The fixed bearing of a ball screw needs a support that stands in the profile's channel, between the guide rail and the motor coupling. Distances are from the profile's motor end, heights from the screw axis. A pocket 27 mm wide and 1.7 deep, with 2.5 mm corner radii, has its floor 33 mm below the axis and ends at 12 mm; the rail's groove, 12 mm wide and just as deep, runs on through the middle of that end. Above the pocket the channel is 28 mm wide, and the 40 mm wide profile's top lies 23 below the axis. M4 threads wait under the floor on the centre line, at 18 and 27.5 mm. The bearing is 22 mm across and lies between 37.5 and 44.5 mm; the rail ends at 44.5, and the 20 mm coupling begins at 26. Stall thrust and bearing preload together push 1,060 N toward the motor. With three in each of 300 tables, 900 are made a year.

The thrust acts 33 mm above the floor, so the bracket is an L: a 10 mm upright with a foot running 31 mm back under the coupling. The foot's heel stops on the pocket's end, so the screws do not carry thrust in shear. Chamfers of 2.5 mm keep the heel clear of the pocket's corners.

It is milled from 6061-T6. The bearing seat, the neck and the underside are cut in one set-up, because together they put the bearing on the axis. The neck is 26.98 mm wide and centres in the pocket. The foot behind it is 26.6 mm and touches neither side. The head widens to 40 mm, 1.5 mm above the profile.

The seat is 22.01 mm across and 5.5 mm deep, with an 18 mm relief behind it so that only the outer ring bears.

Just above the 10 mm high foot the upright sees 1,060 × 23 = 24,400 N mm on a modulus of 450 mm³, or 54 MPa. Both screw heads are sunk in the foot.

The model, in build123d:

```python
"""Bracket. The origin is on the screw axis; z = 0 faces the carriage, 43 from the profile's motor end, and z runs toward the motor. The foot lies in the profile's pocket, under the coupling: the neck centres it, the heel takes the thrust."""

import math
from collections import namedtuple
from build123d import *

Thread = namedtuple("Thread", "d pitch core clear cbore head key")
M4 = Thread(4, 0.7, 3.3, 4.5, 8, 7, 3)
LEAD_IN = 0.5
PROFILE_W = 40
FLOOR = 14
POCKET_W = 27
POCKET_R = 2.5
GUIDE_H = 13
CARRIAGE_H = 40
AXIS = FLOOR + GUIDE_H + CARRIAGE_H / 2  # screw centre above the profile's underside
PLATE_T = 10
END_H = 60
BRACKET_R = 3
BRACKET_SHOULDER = 25.5
BRACKET_NECK_W, BRACKET_HEEL = POCKET_W - 0.02, POCKET_R  # the neck fits the pocket; the heel's chamfers clear its corners
BRACKET_FOOT_W, BRACKET_FOOT_L, BRACKET_FOOT_H = POCKET_W - 0.4, 31, 10
BRACKET_SCREWS, BRACKET_CBORE, BRACKET_NECK_R, BRACKET_EDGE_R = (15.5, 25), 4.5, 2.5, 1
BEARING_D = 22
BEARING_W = 7
BEARING_PROUD = 1.5
SEAT_D, SEAT_L = BEARING_D + 0.01, BEARING_W - BEARING_PROUD  # H7, a push fit
SEAT_RELIEF_D, SEAT_RELIEF_L, JOURNAL_PASS_D = 18, 0.5, 10  # the bracket bears on the outer ring only
DOWN = (Align.CENTER, Align.CENTER, Align.MAX)
STANDING = (Align.CENTER, Align.MIN)


def top_at(y):
    """A plane that looks up, at height y from the screw axis; its own y runs away from the motor."""
    return Plane((0, y, 0), x_dir=(1, 0, 0), z_dir=(0, 1, 0))


def seat(d, depth, lead_in=LEAD_IN):
    """A bore with its lead-in at each current location."""
    Cylinder(d / 2, depth, align=DOWN, mode=Mode.SUBTRACT)
    Cone(d / 2, d / 2 + lead_in, lead_in, align=DOWN, mode=Mode.SUBTRACT)


with BuildPart() as part:
    with BuildSketch() as upright:
        with Locations((0, BRACKET_SHOULDER - AXIS)):
            Rectangle(PROFILE_W, END_H - BRACKET_SHOULDER, align=STANDING)
        fillet(upright.vertices().group_by(Axis.Y)[-1], BRACKET_R)
        with Locations((0, FLOOR - AXIS)):
            Rectangle(BRACKET_NECK_W, BRACKET_SHOULDER - FLOOR, align=STANDING)
        for x, radius in ((PROFILE_W / 2, BRACKET_EDGE_R), (BRACKET_NECK_W / 2, BRACKET_NECK_R)):
            fillet([v for v in upright.vertices() if math.isclose(abs(v.X), x) and math.isclose(v.Y, BRACKET_SHOULDER - AXIS)], radius)
        fillet(upright.vertices().group_by(Axis.Y)[0], LEAD_IN)
    extrude(amount=PLATE_T)
    with BuildSketch(Plane.XY.offset(PLATE_T)):
        with Locations((0, FLOOR - AXIS)):
            Rectangle(BRACKET_FOOT_W, BRACKET_FOOT_H, align=STANDING)
    extrude(amount=BRACKET_FOOT_L - PLATE_T)
    chamfer(part.edges().filter_by(Axis.Y).group_by(Axis.Z)[-1], BRACKET_HEEL)
    with Locations(Plane.YX):
        seat(SEAT_D, SEAT_L)  # for a 708A bearing
        CounterBoreHole(JOURNAL_PASS_D / 2, SEAT_RELIEF_D / 2, SEAT_L + SEAT_RELIEF_L)
    with Locations(top_at(FLOOR + BRACKET_FOOT_H - AXIS)), Locations(*[(0, -z) for z in BRACKET_SCREWS]):
        CounterBoreHole(M4.clear / 2, M4.cbore / 2, BRACKET_CBORE, BRACKET_FOOT_H)

result = part.part
```
